A gauge movement has play in its gears and link pins. Design the spring that keeps it all taken up on one side as the pointer climbs to full scale.

Look from the back of the movement, with the pointer's arbor as the origin. The arbor is 2.8 mm across and turns counter-clockwise, 270 degrees to full scale and 304 to its stop. The fixed end goes to a 4 mm pillar centred 15.5 mm to the left and 5 mm up.

Heights are from the inner face of the lower plate. The spring has to stay between 1.6 mm, where screw heads end, and 3.4 mm, where the pinion's teeth begin. Those screws go in last, so keep clear of two 4.4 mm circles centred 9.7 mm to the left and 3.3 mm up and down.

At full scale it should pull back with 0.2 to 0.4 N·mm. Its coils must not rub.

So light a torque over three quarters of a turn calls for a long, thin ribbon. I use phosphor bronze, 0.1 x 0.8 mm, in five turns. With the tail it is about 140 mm long, and 270 degrees adds 110,000 × 6.7e-5 × 4.71 / 140 = 0.25 N·mm.

A spring fitted slack pulls with nothing at the foot of the scale and leaves the play loose there. So once both ends are soldered, the arbor is turned on 60 degrees counter-clockwise, two of the pinion's twelve teeth, before the sector gear goes into mesh. The spring then pulls with 0.05 N·mm at the foot and 0.30 N·mm at full scale, and the ribbon sees about 250 MPa at the stop.

It is coiled in half turns, each 0.56 mm larger in radius than the last, so neighbouring coils stand 1.0 mm apart as soldered. Going outward it winds counter-clockwise. The arbor's turn therefore opens it, and the inner coils move away from the arbor.

The coils reach 6 mm to the left, and about 0.3 mm more once the arbor is turned on, short of the screws' path at 7.5 mm. The last one runs off in a straight tail at 7.05 mm up, above the upper circle, and hooks 120 degrees round the pillar. Both ends are soldered. The 0.8 mm ribbon leaves room above and below it.

CAD program (OpenSCAD, mm):

```openscad
/*
Hairspring. It is fitted so that it opens as the pointer rises, which keeps its coils apart.

Drawn as seen from the back of the movement, with the arbor on the z axis. z = 0 is the ribbon's
mid-height, 2.4 mm from the lower plate's inner face, and +z points towards that plate.

The shape is as soldered. The arbor is then turned on 60 degrees counter-clockwise, before the
sector goes into mesh, so that the spring already pulls at the foot of the scale.
*/

$fn = 192;

ARBOR_D = 2.8;
PILLARS = [[-15.5, 5], [-15.5, -5]];
PILLAR_D = 4;
HAIR_T = 0.1;
HAIR_H = 0.8;
HAIR_TURNS = 5;
HAIR_HOOK = 120;
HAIR_R = (ARBOR_D + HAIR_T) / 2;
HAIR_HOOK_R = (PILLAR_D + HAIR_T) / 2;
HAIR_STEP = (PILLARS[0][1] + HAIR_HOOK_R - HAIR_R) / (2 * HAIR_TURNS);

FACET = 360 / $fn;

function polar(r, angle) = r * [cos(angle), sin(angle)];

function hook_point(angle, d) = PILLARS[0] + polar(HAIR_HOOK_R + d, 90 + angle);

// One side of the ribbon, d outwards from its middle, from the arbor to the tip of the hook
function side(d) = [
    // half turns, centred by turns on the arbor and one step above it
    for (k = [0 : 2 * HAIR_TURNS - 1], i = [0 : $fn / 2 - 1])
        [0, (k % 2) * HAIR_STEP]
            + polar(HAIR_R + k * HAIR_STEP + d, 90 + 180 * k + i * FACET),
    // straight run to the pillar
    [0, PILLARS[0][1] + HAIR_HOOK_R + d],
    // hook around the pillar
    for (angle = [0 : FACET : HAIR_HOOK]) hook_point(angle, d)
];

function reverse(points) = [for (i = [len(points) - 1 : -1 : 0]) points[i]];

linear_extrude(height = HAIR_H, center = true)
    polygon(concat(side(HAIR_T / 2), reverse(side(-HAIR_T / 2))));
```
